Three folding blades have to be joined to a drone motor, 240 times a year. The motor's top face has a 4 mm shaft standing 5 mm proud and two M3 threads 12 mm apart.

Each blade root is 5 mm thick and rounded to 7 mm radius about its pivot, and it swings freely. It has a 0.8 mm nylon washer below it and needs 0.7 mm above for a wave washer. It turns on a bought shoulder screw: shoulder 4 x 10 mm, thread M3 x 4. A separate 2 mm top plate, held by the same two motor screws, supports the head end of each shoulder. Its pivot holes are on a 20 mm radius, 120° apart.

At 6,500 rpm each blade pulls outward with 560 N, and the rotor takes 0.59 N m. All three blades must run in one plane.

Blades track only if their seats lie at one height and square to the shaft. The pilot has 0.05 mm of play, so it is the underside, clamped to the motor's face, that sets the hub square. I face the underside first, lay the hub on it, and mill pilot bore, seats and bolt holes in one set-up, from 7075.

The form is a three-armed spider 5.5 mm thick. The arms are 13 mm wide with large fillets between them. A 19 mm boss in the middle rises another 6.5 mm: 0.8 for the washer, 5 for the root and 0.7 for the wave washer. The top plate rests on the boss, so tightening the motor screws never pinches a blade. The boss also stays 3.5 mm clear of the rounded root.

Of the 10 mm shoulder, 6.5 mm is gap and 2 mm is plate, so 1.5 mm is left to seat in the hub. With half the pull, 280 N on 4 x 1.5 mm, that is 47 MPa. Below the seat 4 mm remains for the M3 thread. The pilot is 4.05 mm, with a small countersink to lead it onto the shaft.

The model, in CadQuery:

```python
"""Propeller hub."""

import cadquery as cq

M3_CLEAR = 3.2
PROP_PCD = 12
PROP_PILOT = 4.05
HUB_T = 5.5
ROOT_T = 5
BLADE_BOLT_R = 20
ROOT_HOLE = 4.05
ROOT_SEAT = 1.5
ROOT_WASHER = 0.8
ROOT_WAVE = 0.7
ROOT_GAP = ROOT_WASHER + ROOT_T + ROOT_WAVE


def spider():
    arm = (
        cq.Workplane("XY")
        .center(BLADE_BOLT_R / 2, 0)
        .slot2D(BLADE_BOLT_R + 13, 13)
        .extrude(HUB_T)
    )
    return (
        arm.union(arm.rotate((0, 0, 0), (0, 0, 1), 120))
        .union(arm.rotate((0, 0, 0), (0, 0, 1), 240))
        .edges("|Z")
        .edges(cq.selectors.BoxSelector((-8, -8, 0), (8, 8, HUB_T)))
        .fillet(24)
    )


PROP_BOSS_D = 19

hub = spider().union(
    cq.Workplane("XY").circle(PROP_BOSS_D / 2).extrude(HUB_T + ROOT_GAP)
)
# propeller seat: 4 mm pilot, two M3 12 apart
hub = (
    hub.faces("<Z")
    .workplane(origin=(0, 0, 0))
    .cskHole(PROP_PILOT, PROP_PILOT + 2 * 0.3, 90)
    .pushPoints([(-PROP_PCD / 2, 0), (PROP_PCD / 2, 0)])
    .hole(M3_CLEAR)
)
hub = (
    hub.copyWorkplane(cq.Workplane("XY", origin=(0, 0, HUB_T)))
    .polarArray(BLADE_BOLT_R, 0, 360, 3)
    .cboreHole(3, ROOT_HOLE, ROOT_SEAT)  # M3, under the shoulder's seat
)

result = hub
```
